This link pulls the latch pin of a trolling motor's tilt lock when the angler presses a lever.

Datum: the outer face of the mount's wall. Distances are outward from it.

- Lever: 2.5 mm steel plate, 8.5 to 11 mm out, with a 3.2 mm hole. A push-on clip for 3 mm wire, 0.8 mm thick, is available for its outer side.
- Latch pin: 10 mm diameter, square to the wall, standing out 12 mm, with a push-on clip fitted 7.6 mm out after the link. Its axis lies 263 mm forward of the lever's hole and 32.5 mm below it.
- Pivot pad: soft plastic, standing 2 mm out from the wall, 186 to 204 mm forward of the lever's hole and 9.5 to 49 mm below it.
- Motion: about 13 mm aft. The pin swings about its far end, so it leans by up to 7° as it goes.
- Load: at most 90 N in pull, and about 10 N in push when the sprung lever returns the pin.

The link must run between wall and lever. Spray and dirt; 30,000 a year.

It pulls, and pushes back with only about 10 N, far from buckling, so a bent wire is enough. Spring-hard 301 stainless, 3 mm thick, resists spray and fits the lever's hole. At 90 N the pull itself is only 13 MPa.

The rod runs 4 mm from the wall on its centreline, which leaves 2.5 mm to the wall and 3 mm to the lever. Over the pivot pad only 0.5 mm is left, and the rod's play can take that up; it then slides lightly on soft plastic, which does no harm. One end turns outward through 90° at a 4.5 mm radius, passes through the lever and takes the clip.

The other end is an eye round the latch pin, bent to 6.8 mm on its centreline, so it is 10.6 mm inside. A pin leaning 7° in a 3 mm thick eye needs 10 / cos 7° + 3 tan 7° = 10.4 mm, so it does not bind. The eye goes round 290°, and the gap left is far too small for the pin to escape. The clip on the pin keeps the eye from sliding off its end. The pull bends the wire at the eye with 90 N x 6.8 mm, about 230 MPa, which is low for spring wire.

The part in FreeCAD (millimetres):

```python
"""Release rod.

The origin is the hook's outer end, 14.5 mm out from the wall.
X points in toward the wall, Y forward along the rod, and Z down.
"""

import math
import FreeCAD as App
import Part
from FreeCAD import Vector

LATCH = (-44, 27)
RELEASE = (-310, 22)
ROD_HOLE = (3, 37.5)
ROD_D = 3

ROD_START, EYE_R, ROD_BEND = (RELEASE[0] + ROD_HOLE[0], RELEASE[1] + ROD_HOLE[1]), 6.8, 4.5
ROD_SPAN = math.hypot(LATCH[0] - ROD_START[0], LATCH[1] - ROD_START[1])
ROD_HOOK = 6
EYE_ANGLE, EYE_ARCS = 290, 4

rod_x = ROD_HOOK + ROD_BEND
eye_y = (ROD_SPAN ** 2 - EYE_R ** 2) ** 0.5


def eye_point(angle):
    """Point on the eye's centre line, which curls down round the latch pin from the end of the straight rod."""
    a = math.radians(angle)
    return Vector(rod_x, eye_y + EYE_R * math.sin(a), EYE_R * (1 - math.cos(a)))


# hook and straight rod
hook_end = Vector(ROD_HOOK, 0, 0)
bend_mid = Vector(
    ROD_HOOK + ROD_BEND * math.sin(math.pi / 4), ROD_BEND * (1 - math.cos(math.pi / 4)), 0
)
bend_end = Vector(rod_x, ROD_BEND, 0)
path = [
    Part.LineSegment(Vector(0, 0, 0), hook_end).toShape(),
    Part.Arc(hook_end, bend_mid, bend_end).toShape(),
    Part.LineSegment(bend_end, eye_point(0)).toShape(),
]

# eye
step = EYE_ANGLE / EYE_ARCS
for i in range(EYE_ARCS):
    arc = Part.Arc(eye_point(i * step), eye_point((i + 0.5) * step), eye_point((i + 1) * step))
    path.append(arc.toShape())

profile = Part.Wire(Part.makeCircle(ROD_D / 2, Vector(0, 0, 0), Vector(1, 0, 0)))
result = Part.Wire(path).makePipeShell([profile], True, False)
Part.show(result)
```
